A drone's nose cone has two screws under its belly and needs a third fixing at the top, done up from inside the fuselage. Your part is that fixing.

Datums are the fuselage axis and the front face of the front frame. The frame has a 4.5 mm hole 49 mm above the axis, for an M4 × 12 button-head screw that comes forward through its 6 mm thickness. The cone's bore begins 7 mm ahead of the frame, at 56.75 mm radius, and narrows forward at about 1.7°. The cone is ABS. Below, a battery passes on its drawer; stay more than 40 mm above the axis.

In a 10 g landing the nose bends down and pulls on this screw with about 60 N. The cone comes off for service, so the thread must last. 200 a year, one in each aircraft.

The lug has to fill an odd wedge between a flat frame and a tapered bore, and carry a thread that lasts. Sintered PA12 gives that shape without a tool, and it bonds to the cone.

It is 28 mm long and 18 mm wide. The rear face sits flat on the frame. The top follows the cone's taper with one bond line of room, so the lug can be glued while it is screwed to the frame, and both faces seat together. About 21 mm of its length lies inside the cone: 60 N over 18 × 21 mm is 0.16 MPa in the glue.

An M4 insert, 6 mm long, is melted into a 5.6 mm hole. The hole is 8 mm deep, to leave room for displaced nylon. The screw has 6 mm left beyond the frame, which fills the insert. The underside starts 43 mm above the axis and slopes up toward the front, where there is no thread to surround.

The usual M4 insert wants that 5.6 mm; a 5 mm hole would be 0.6 mm too tight. The wider hole still leaves 3.2 mm of nylon under it.

The model, in OpenSCAD:

```openscad
// Nose lug. Bonded in the top of the nose cone while it is screwed to the front frame, so both seat together.
// x runs forward from the seam between fuselage and cone, 22 mm ahead of the frame's front face; z runs up from the fuselage axis.

$fn = 96;
eps = 0.01;

BODY_R = 60;
NOSE_SEAM = 830;
FRONT_HATCH = [590, 805];
NOSE_SPIGOT = 15;
SPIGOT_R = 58.3;
SPIGOT_WALL = 1.3;
SPIGOT_TAPER = 0.25;
ROOM_TAPER = 1.5;
ROOM_TAPER_END = 36.241;  // ahead of the spigot's root, where the taper meets the cone's inner wall
NOSE_LUG = [28, 18];  // the nose cone's third screw goes in from the front bay
NOSE_LUG_Z = 49;
INSERT = [5.6, 6];
FRAME_THICK = 6;

SPIGOT_BORE_R = SPIGOT_R - SPIGOT_TAPER - SPIGOT_WALL;

LUG_FACE = FRONT_HATCH[1] + FRAME_THICK / 2 - NOSE_SEAM;

length = NOSE_LUG[0];
width = NOSE_LUG[1];

module cone_room() {
    rotate([0, 90, 0])
        cylinder(h = NOSE_SPIGOT + ROOM_TAPER_END, r1 = SPIGOT_BORE_R, r2 = SPIGOT_BORE_R - ROOM_TAPER, $fn = 360);
}

module lug_block() {
    rotate([90, 0, 0])
        linear_extrude(height = width, center = true)
            polygon([
                [LUG_FACE, NOSE_LUG_Z - 6],
                [LUG_FACE + 12, NOSE_LUG_Z - 6],
                [LUG_FACE + length, NOSE_LUG_Z + 4],
                [LUG_FACE + length, BODY_R],
                [LUG_FACE, BODY_R]
            ]);
}

difference() {
    intersection() {
        lug_block();
        translate([LUG_FACE, 0, 0]) cone_room();  // the cone's taper, one bond line in
    }
    translate([LUG_FACE - eps, 0, NOSE_LUG_Z])
        rotate([0, 90, 0])
            cylinder(h = INSERT[1] + 2 + eps, d = INSERT[0]);
}
```
